Close the rear end of a 104 mm square brushless motor and carry its encoder board. The motor's rear face is the datum.

- Motor body: bore Ø94; outline notched at the corners, where it is cut back to 36 mm from both centre lines.
- Four M5 cap screws hold the motor's sections together from this end. They lie at (45, 29), (−29, 45), (−45, −29) and (29, −45) mm from the axis.
- Encoder board: Ø60, 1.6 mm thick, three holes for M3 on a 50 mm circle, with live copper on both sides. Its front must stand 2 to 3 mm from a magnet whose face is 8 mm inside the motor.
- A housing wall stands 13 mm behind the motor's rear face, and the motor shifts 2.5 mm toward it during fitting.
- Dust must stay out. 600 a year.

The wall leaves 10.5 mm once the motor has shifted, so the cover is 10 mm thick and nothing may stand on it. The four screw heads sink 5.5 mm, with 4.5 mm of metal left under them.

It is milled from 6061 plate to the body's own notched outline; at 600 a year, a casting tool would hardly pay. A Ø93.97 spigot, 2.5 mm deep, enters the bore. It centres the board over the magnet and makes a longer path for dust.

Three Ø7 bosses, 1.5 mm high, lift the board off the metal so that its copper can't short. They put its back 4 mm inside the motor and its front at 5.6 mm, which leaves 2.4 mm to the magnet. Their M3 holes are blind, so the outer face stays closed. A 1 mm chamfer runs round its edge.

CAD program (FreeCAD, mm):

```python
"""Motor cover."""

import FreeCAD as App
import Part
from FreeCAD import Vector
from math import cos, radians, sin

SLIDE = 0.03
PITCH = {3: 0.5, 4: 0.7, 5: 0.8, 6: 1, 8: 1.25, 10: 1.5}
CLEARANCE = {3: 3.4, 4: 4.5, 5: 5.5, 6: 6.6, 8: 9}
COUNTERBORE = {4: 7.5, 5: 9.5, 6: 11, 8: 14}
REAR_END = 131
MOTOR_L = 141
BODY, NOTCH, NOTCH_R, LOBE_R = 104, 36, 7, 2.5
JOINT_D = 94
TIE_AT = [(45, 29), (-29, 45), (-45, -29), (29, -45)]
TIE_SINK = 5.5
COVER_SPIGOT = 2.5
BOARD_BOSS_D = 7
BOARD_BOSS = 1.5
BOARD_PCD = 50
BOARD_TAP = 6
UP, DOWN = Vector(0, 0, 1), Vector(0, 0, -1)


def polar(r, angle):
    return r * cos(radians(angle)), r * sin(radians(angle))


def circle_of(pcd, count, start=0):
    """Places, evenly spaced on a pitch circle."""
    return [polar(pcd / 2, start + 360 * k / count) for k in range(count)]


def at(places, z=0):
    return [Vector(x, y, z) for x, y in places]


def profile(outline):
    """The face of a closed outline of (x, y, r), with square corners rounded to r."""
    corners = []
    for before, (x, y, r), after in zip(outline[-1:] + outline[:-1], outline, outline[1:] + outline[:1]):
        here = Vector(x, y, 0)
        a = (Vector(before[0], before[1], 0) - here).normalize()
        b = (Vector(after[0], after[1], 0) - here).normalize()
        middle = here + (a + b) * (r * (1 - cos(radians(45))))
        corners.append((here + a * r, middle, here + b * r))
    edges = []
    for previous, corner in zip(corners[-1:] + corners[:-1], corners):
        edges.append(Part.LineSegment(previous[2], corner[0]).toShape())
        edges.append(Part.Arc(*corner).toShape())
    return Part.Face(Part.Wire(edges))


def bore(d, depth, place):
    """A round cut, down from its place."""
    return Part.makeCylinder(d / 2, depth, place, DOWN)


def tap_drill_depth(d, depth):
    return depth + 3 * PITCH[d]


def tapped(d, depth, place):
    """A blind tapped hole, up from its place, drilled three pitches deeper than its thread."""
    core = Part.makeCylinder((d - PITCH[d]) / 2, tap_drill_depth(d, depth), place, UP)
    return core.fuse(Part.makeCylinder(d / 2, depth, place, UP))


CORNER = [(BODY / 2, NOTCH, LOBE_R), (NOTCH, NOTCH, NOTCH_R), (NOTCH, BODY / 2, LOBE_R)]
MOTOR_OUTLINE = [(x * c - y * s, x * s + y * c, r) for c, s in ((1, 0), (0, 1), (-1, 0), (0, -1)) for x, y, r in CORNER]
SPIGOT_D = JOINT_D - SLIDE
BOARD_HOLES = circle_of(BOARD_PCD, 3, 60)


def spigot(depth, c=0.5):
    """A spigot from a section's face at z = 0 down to its chamfered end."""
    r = SPIGOT_D / 2
    section = Part.makePolygon([
        Vector(0, 0, 0),
        Vector(0, 0, -depth),
        Vector(r - c, 0, -depth),
        Vector(r, 0, -depth + c),
        Vector(r, 0, 0),
        Vector(0, 0, 0),
    ])
    return Part.Face(section).revolve(Vector(0, 0, 0), UP, 360)


COVER_L = MOTOR_L - REAR_END
BOARD_SEAT = COVER_SPIGOT + BOARD_BOSS

cover = profile(MOTOR_OUTLINE).extrude(Vector(0, 0, COVER_L))
cover = cover.makeChamfer(1, [e for e in cover.Edges if abs(e.CenterOfMass.z - COVER_L) < 1e-4])
cover = cover.fuse(spigot(COVER_SPIGOT)).removeSplitter()

# the board's copper stands clear of the cover
bosses = [Part.makeCylinder(BOARD_BOSS_D / 2, BOARD_BOSS, place) for place in at(BOARD_HOLES, -BOARD_SEAT)]
cover = cover.multiFuse(bosses).removeSplitter()

for place in at(BOARD_HOLES, -BOARD_SEAT):
    cover = cover.cut(tapped(3, BOARD_TAP, place))
for place in at(TIE_AT, COVER_L):
    cover = cover.cut(bore(CLEARANCE[5], COVER_L, place))
    cover = cover.cut(bore(COUNTERBORE[5], TIE_SINK, place))

result = cover.removeSplitter()
Part.show(result)
```
